A sensor hangs on a line under a drone and must swing freely in two directions. One small link connects the drone's bracket to the line. Datum: axis of the upper pin.
- Upper pin: 6 mm, running left to right between two cheeks 19 mm apart that end 6 mm below the datum. Between them the bracket's underside is 9 mm above the datum.
- Lower pin: 6 mm, running fore and aft, 17 mm below the datum. It is pulled out by hand and grips 12 mm.
- The line's eye on the lower pin is 6 mm thick and reaches 9 mm above that pin.
- Swing: at least 40° each way about both pins.
- Load: 27 N steady, 135 N in a snatch.
- Dust and rain, no lubrication. 10,000 a year.

The section, seen along the upper pin, is the same over the whole width. So the link is sawn from a 6061-T6 extrusion and only cross-drilled, which costs less than milling each one.

It is 17 mm wide, which leaves 1 mm to each cheek, and 12 mm thick to suit the lower pin's grip. The top corners are cut off, so no point of the top is more than 6.7 mm from the upper pin and the link turns under the bracket without touching.

A slot 7.6 mm wide, open below, takes the eye with 0.8 mm on each side. It ends 9.8 mm above the lower pin, just clear of the eye, and lets the line swing sideways.

The upper hole is 8 mm for the 6 mm pin, set 1 mm low so that the loaded link hangs at the right height.

The two slotted cheeks are 2.2 mm thick. Beside the lower hole a snatch gives 135 N / 48 mm² = 3 MPa, so the sizes follow from the fit, not from strength.

CAD program (CadQuery, mm):

```python
"""Cardan link."""

import cadquery as cq

LINK_W, LINK_T, LINK_DROP, SWIVEL_D, SWIVEL_PLAY = 17, 12, 17, 6, 1
LINE_D = 6


def both_sides(half):
    return half + [(-x, y) for x, y in reversed(half)]


def link_section():
    half, gap = LINK_T / 2, LINE_D / 2 + 0.8
    return both_sides([(gap, -7.2), (gap, -LINK_DROP - 6), (half, -LINK_DROP - 6), (half, 3), (3, 6)])


swivel_hole = (
    cq.Workplane("YZ")
    .center(0, -SWIVEL_PLAY)
    .circle(SWIVEL_D / 2 + SWIVEL_PLAY)
    .extrude(LINK_W, both=True)
)
pin_hole = (
    cq.Workplane("XZ")
    .center(0, -LINK_DROP)
    .circle((SWIVEL_D + 0.1) / 2)
    .extrude(LINK_T, both=True)
)

link = (
    cq.Workplane("YZ")
    .polyline(link_section())
    .close()
    .extrude(LINK_W / 2, both=True)
    .cut(swivel_hole)
    .cut(pin_hole)
)

result = link
```
